Each conveyor has four of these wheels, two on a driven shaft and two on an idler, so 1,600 a year. A flat elastic belt, 10 mm wide and 2 thick, runs half way round each wheel and carries cartons on its outer face.

The shaft's seat is 11.98 mm across and 14 long, against a shoulder, and has a flat 0.5 mm deep and 8 long in its middle. The belt's inner face must run 15 mm from the shaft's centre, to line up with its track, which is 11 mm wide. Nothing on the wheel may reach the carton. The belt has no other guide at the ends, and must not climb off.

A driven wheel passes on up to 0.6 N m, at 150 rpm. Board dust is everywhere.

The track gives the tread: 30 mm across and 11 wide, so the 10 mm belt has half a millimetre either side. A flange 1.5 mm thick closes each side and makes the wheel 14 mm wide, as long as its seat. The flanges stand 1 mm above the tread. That guides the belt's edges, yet the belt's outer face is still 1 mm higher, so the carton never touches metal.

The wheel has a 12 mm bore and is held by one M4 × 8 set screw on the shaft's flat. At 0.6 N m the flat takes only about 110 N. The screw goes in through the middle of the tread, as the flanges are too thin for it, and its end lies 1.5 mm below the surface, clear of the belt.

It is turned from 6061 bar, with the tread sunk by a grooving tool, and anodised against wear by dust.

CAD program (CadQuery, mm):

```python
"""Belt wheel."""

import cadquery as cq

WHEEL_D = 30
WHEEL_W = 14
BAND_W = 10


def belt_wheel_profile():
    r, half, tread = WHEEL_D / 2, WHEEL_W / 2, BAND_W / 2 + 0.5
    return [(6, -half), (r + 1, -half), (r + 1, -tread), (r, -tread), (r, tread), (r + 1, tread), (r + 1, half), (6, half)]


wheel_set = cq.Workplane("YZ").circle(4 / 2).extrude(WHEEL_D)

wheel = (
    cq.Workplane("XZ")
    .polyline(belt_wheel_profile())
    .close()
    .revolve(360, (0, 0, 0), (0, 1, 0))
    .cut(wheel_set)
)

result = wheel
```
